- One of two parallel tubes in a tripod leg. A wooden bar slides between them, and this tube is pushed sideways to grip it.
- Datum: the leg's hinge axis, measuring down the leg.
- Its top end sits in a 12.1 mm socket that runs from 16 to 28 mm.
- The wood has a lengthwise groove of 6.3 mm radius for this tube. The wood's top moves from 28 mm to 228 mm as the leg is drawn out, and it must stay guided.
- A shoe of 6.05 mm inside radius and 11.5 mm long bears on the tube's far side, centred at 274 mm. A finger knob moves it 0.6 mm, then presses with 85 N in use and perhaps 300 N if turned hard.
- The lower end is free and must stay above 333 mm.
- At most 60 g.
- Dry rooms; 1,500 a year.

The socket, groove and shoe all call for a 12 mm round, so the wall and the length are what I choose. A solid brass rod would weigh 280 g. Drawn C260 tube with a 0.5 mm wall weighs 45 g and only needs sawing and facing.

It also bends easily. Held at 28 mm and pushed at 274 mm, it takes about 4 N to move 0.6 mm (3 x 110,000 x 299 / 246³ x 0.6), so nearly all of the knob's force reaches the wood.

The tube runs from 16 to 306.5 mm. It fills the socket, and 78 mm of wood still lies alongside it when the leg is fully drawn out. I put no holes in it, so the wood slides on a smooth surface.

It is soldered into its socket, then polished and lacquered. A hard-turned knob could flatten so thin a wall under the shoe, so 300 N there is to be tested.

CAD program (CadQuery, mm):

```python
"""Clamp tube."""

import cadquery as cq

TUBE_TOP = 16
TUBE_D = 12
TUBE_WALL = 0.5
TUBE_END = 306.5

result = (
    cq.Workplane("XY", origin=(0, 0, -TUBE_END))
    .circle(TUBE_D / 2)
    .circle(TUBE_D / 2 - TUBE_WALL)
    .extrude(TUBE_END - TUBE_TOP)
)
```
